Inside a robot's wrist, this shaft carries the drive from a large crown gear to a small mitre gear. z = 0 is the wrist's centre.

- Crown gear: its back plate sits on a 0.5 mm shim whose other face is at z = 47.5. It has an 18.98 mm spigot that reaches back to z = 46, and four M4 screws on a 28 mm circle.
- Needle bearing: 14 x 20 x 12, z = 27 to 39. The needles run on the shaft. Just beyond it, four M4 screw heads, 7 mm across, stand on a 28 mm circle from z = 39 to 43, and the shaft must turn clear of them.
- Mitre gear: z = 12.4 to 21.5, with a 12.03 mm bore and four flats 10.2 mm apart. The flats end at z = 21, and the rest of the bore is round.
- Ball bearing: 8 x 19 x 6, z = −45.8 to −39.8.
- A spacer with a 10 mm bore and a 0.5 mm shim fill the space between that bearing and the mitre gear. The stack must be clamped without loading the balls.
- The shaft goes in from the crown side, through all of them.
- 20 N m at worst. Greased. 50 a year.

As it enters from one side, the shaft only gets thinner along its length: a 36 mm disc for the crown gear, then 20, 14, 12, 9.8 and 8 mm. It is turned from 16MnCr5. The needles run straight on the 14 mm journal, so the shaft is case-hardened and ground, and the threads at both ends stay soft.

A square, 10 mm across its flats, drives the mitre gear. Its corners are ground to 12 mm and centre the gear, and retaining compound fills the 0.1 mm at each flat. Taken as a 10 mm round, the square carries 20 N m with 102 MPa. The mitre gear's teeth also push across it with 1.5 kN. With the crown gear's push, that bends it between the bearings with up to 27 N m, or 275 MPa. Together that makes 327 MPa, and the steel's core yields at about 600.

The step from 12 to 14 mm is the stop for the stack. An M4 thread in the far end pulls inner ring, shim, spacer and gear against it. The shaft ends 0.3 mm inside the bearing, so the screw clamps the stack and not the shaft. A 19 mm recess in the disc centres the crown gear, and four M4 threads run through the 4 mm behind the shim.

The part in CadQuery (millimetres):

```python
"""Cross shaft."""

import math
import cadquery as cq

LEAD_IN = 0.3
SEAT = 0.008
SHIM = 0.5
PITCH = {4: 0.7}
DRILL_POINT = 140

BEARINGS = {"698": (8, 19, 6), "HK1412": (14, 20, 12)}
CROWN_FLOOR = 37
CROWN_SEAT = 48
CROWN_SPIGOT = 19
SPIGOT_TIP = 46
MITRE_FRONT = 12.4
MITRE_END = 21.5
MITRE_BORE = 12
MITRE_FLAT = 5
CROSS_NEEDLES, CROSS_BEARING, TRUNNION_END, CROSS_STEM = BEARINGS["HK1412"], BEARINGS["698"], CROWN_FLOOR + 2, 9.8
CROSS_BEARING_AT = SPIGOT_TIP - 0.2 - CROSS_BEARING[2]
STUB_END, CROSS_END = MITRE_FRONT + 0.3, 0.3 - CROSS_BEARING_AT - CROSS_BEARING[2]

# Stages (diameter, to z) one after the other, with a lead-in at the start of each
stages = [
    (CROSS_BEARING[0] + SEAT, 2 * SHIM - CROSS_BEARING_AT),
    (CROSS_STEM, STUB_END),
    (MITRE_BORE + SEAT, MITRE_END),
    (CROSS_NEEDLES[0], TRUNNION_END + 1),
    (20, CROWN_SEAT - 4.5),
    (36, CROWN_SEAT - SHIM),
]
top = CROWN_SEAT - SHIM

points, start = [(0, CROSS_END)], CROSS_END
for d, z in stages:
    points += [(d / 2 - LEAD_IN, start), (d / 2, start + LEAD_IN), (d / 2, z)]
    start = z
points[-1] = (36 / 2, top - LEAD_IN)
points += [
    (36 / 2 - LEAD_IN, top),
    (CROWN_SPIGOT / 2 + LEAD_IN, top),
    (CROWN_SPIGOT / 2, top - LEAD_IN),
    (CROWN_SPIGOT / 2, SPIGOT_TIP - 0.5),
    (0, SPIGOT_TIP - 0.5),
]
shaft = cq.Workplane("XZ").polyline(points).close().revolve(360, (0, 0), (0, 1))

# Four flats on the mitre gear's seat
stub_flats = (
    cq.Workplane("XY", origin=(0, 0, STUB_END))
    .rect(28, 28)
    .rect(2 * MITRE_FLAT, 2 * MITRE_FLAT)
    .extrude(MITRE_END - 0.3 - STUB_END)
)

# M4 holes for the crown screws, through the flange
crown_holes = (
    cq.Workplane("XY", origin=(0, 0, CROWN_SEAT - 4.5))
    .polarArray(14, 22.5, 360, 4)
    .circle(4 / 2)
    .extrude(4)
)

# M4 hole in the end of the shaft, with its pilot drilling
core = (4 - PITCH[4]) / 2
thread_end = CROSS_END + 10
drill_end = thread_end + 2 * PITCH[4]
end_hole = (
    cq.Workplane("XZ")
    .polyline([
        (0, CROSS_END),
        (4 / 2, CROSS_END),
        (4 / 2, thread_end),
        (core, thread_end),
        (core, drill_end),
        (0, drill_end + core / math.tan(math.radians(DRILL_POINT / 2))),
    ])
    .close()
    .revolve(360, (0, 0), (0, 1))
)

result = shaft.cut(stub_flats).cut(crown_holes).cut(end_hole)
```
